The height knob on top of a lawn mower is held by a screw at the bottom of a hole in its middle. We need a lid for that hole.

What it meets:
- The hole is 9 mm across for the first 3 mm, then narrows slightly to 8.6 mm.
- The screw's head lies 7 mm below the knob's top.
- The knob's top is flat out to 22 mm across; a raised pointer begins beyond that.

What it must do:
- keep rain, hose water and dirt off the screw
- stay in place while gloved hands turn the knob
- come out for service and go back in

It lives in full sun. We need 20,000 a year.

Sealing and holding can be one job if the part is soft, so it is a plug of thermoplastic elastomer, injection moulded in one piece and simply pressed in.

The plug is 9.4 mm across in a 9 mm hole. That squeezes it by 0.2 mm all round, which closes the gap to water and grips without glue. It is hollow, with a wall of about 1.4 mm, so it yields under a thumb. The first 3 mm are straight, to match the straight part of the hole. Below that it tapers to 8.4 mm as a lead-in and ends 4.5 mm deep, 2.5 mm above the screw's head.

A head 18 mm across and 1.5 mm thick lies on the knob's flat top and covers the hole's edge. It stays clear of the pointer. Its rim slopes down, so that a glove slides over it.

CAD program (FreeCAD, mm):

```python
"""Knob cap. It lies on the knob at z = 0, and is pressed into the screw's bore, which it seals."""

import FreeCAD as App
import Part
from FreeCAD import Vector

KNOB_CAP_D = 18
KNOB_CAP_T = 1.5
KNOB_BORE = 9


def revolved(*profile):
    points = [Vector(x, 0, z) for x, z in profile]
    face = Part.Face(Part.makePolygon(points + points[:1]))
    return face.revolve(Vector(0, 0, 0), Vector(0, 0, 1), 360)


r, top = KNOB_BORE / 2 + 0.2, KNOB_CAP_D / 2

result = revolved((0, KNOB_CAP_T), (top - 0.8, KNOB_CAP_T), (top - 0.03, KNOB_CAP_T / 2), (top, 0), (r, 0), (r, -3), (r - 0.5, -4.5), (r - 1.3, -4.5), (r - 1.4, 0), (0, 0))
Part.show(result)
```
